- Turns the upright drive shaft of a small floor toy from its motor, 20 to 1.
- Datum: the shaft's axis, and z 0 at the level of the worm's axis.
- Worm: PA6, single thread, module 0.5, 20°. Pitch diameter 4.8 mm, outside 5.8 mm, thread at 6°. Its axis passes 7.45 mm from the shaft.
- Shaft: 2 mm steel, knurled, top end at z 1.3 mm. It must turn with the wheel and hang from it.
- Below: a fixed ABS bush with its top at z −1.8 mm, 6.8 mm outside, bore 4.53 mm at the top. Inside it another part's stem ends at z −3.1 mm and turns separately.
- 400 rpm; 0.005 N m rated, 0.027 N m stalled.
- Greased, indoors; 200,000 a year.

Twenty teeth of module 0.5 give a 10 mm pitch circle, which leaves 0.05 mm to spare at the given distance.

Teeth slanted to match the worm would have to turn out of the mould. I keep them straight, so the wheel draws plainly, and pay with a small contact spot. The worm's thread lies aslant between straight teeth and would bind, so each tooth is 0.12 mm thinner than half the pitch. About 0.07 mm of backlash should remain. Stalled, the teeth carry 27 / 5 = 5.4 N.

The underside does the bearing work. A 6.2 mm shoulder rests on the bush and takes the shaft's weight. A 4.4 mm spigot enters the bore to centre the wheel and ends 0.2 mm above the stem.

Spigot and wheel together grip 4.2 mm of shaft in a 1.97 mm press bore. Acetal runs well against both the PA6 worm and the bush.

The part in build123d (millimetres):

```python
"""Worm wheel. Its shoulder lies on the bush, and its spigot runs in it."""

import math
from build123d import *

SHAFT_SEAT_D = 1.97


def turned(point, degrees, about=(0, 0)):
    c, s, u, v = math.cos(math.radians(degrees)), math.sin(math.radians(degrees)), point[0] - about[0], point[1] - about[1]
    return about[0] + u * c - v * s, about[1] + u * s + v * c


def polar(centre, radius, degrees):
    return turned((centre[0] + radius, centre[1]), degrees, centre)


def sine(degrees):
    return math.sin(math.radians(degrees))


def spot(axis, level, u, v):
    return Vector(*{"x": (level, u, v), "y": (u, level, v), "z": (u, v, level)}[axis])


def peg(axis, centre, d, start, end, draft=0):
    """A round boss, pin or hole."""
    plane, length = Plane(spot(axis, start, *centre), z_dir=spot(axis, end - start, 0, 0)), abs(end - start)
    if draft:
        return Solid.make_cone(d / 2, d / 2 - length * math.tan(math.radians(draft)), length, plane)
    return Solid.make_cylinder(d / 2, length, plane)


def cut(shapes):
    add(shapes, mode=Mode.SUBTRACT)


def gear(module, teeth, phase=0, backlash=0.12, shift=0):
    """Involute teeth at 20 degrees about the origin, on z = 0; one tooth is centred at the angle phase."""
    pitch = module * teeth / 2
    base, tip, root = pitch * sine(70), pitch + module * (1 + shift / 2), pitch - module * (1.25 - shift)
    involute = lambda r: math.sqrt(max(r / base, 1) ** 2 - 1) - math.acos(min(base / r, 1))
    thick = math.pi * module / 2 + 2 * shift * module * math.tan(math.radians(20)) - backlash / 2
    half = lambda r: math.degrees(thick / 2 / pitch + involute(pitch) - involute(r))
    flank, edges = (root, (root + tip) / 2, tip), []
    for k in range(teeth):
        at = phase + 360 * k / teeth
        up, down = ([polar((0, 0), r, at + s * half(r)) for r in flank] for s in (-1, 1))
        edges += [Edge.make_three_point_arc(*up), Edge.make_line(up[2], down[2]), Edge.make_three_point_arc(*down[::-1])]
        edges.append(Edge.make_line(down[0], polar((0, 0), root, at + 360 / teeth - half(root))))
    return Face(Wire(edges))


def teeth_between(face, start, end):
    return Solid.extrude(Pos(0, 0, start) * face, (0, 0, end - start))


TURRET = (0, 3.5)
WORM_MODULE = 0.5
WORM_R = 2.4
WORM_WHEEL_TEETH = 20
TRAVEL_MOTOR = (WORM_R + WORM_MODULE * WORM_WHEEL_TEETH / 2 + 0.05, TURRET[1] + 10, 29.5)
STEM_D = 4.6
BUSH_Z1 = 27.7
WORM_WHEEL_W = 2.6
STEM_TOP = BUSH_Z1 - 1.3
WORM_WHEEL_BACKLASH = 0.24  # thinner teeth, as the worm's thread lies aslant between them

level = TRAVEL_MOTOR[2]
with BuildPart() as wheel:
    add(teeth_between(gear(WORM_MODULE, WORM_WHEEL_TEETH, backlash=WORM_WHEEL_BACKLASH), -WORM_WHEEL_W / 2, WORM_WHEEL_W / 2))
    add([peg("z", (0, 0), 6.2, BUSH_Z1 + 0.05 - level, 0), peg("z", (0, 0), STEM_D - 0.2, STEM_TOP + 0.2 - level, 0)])
    cut(peg("z", (0, 0), SHAFT_SEAT_D, -4, 3))

result = wheel.part
```
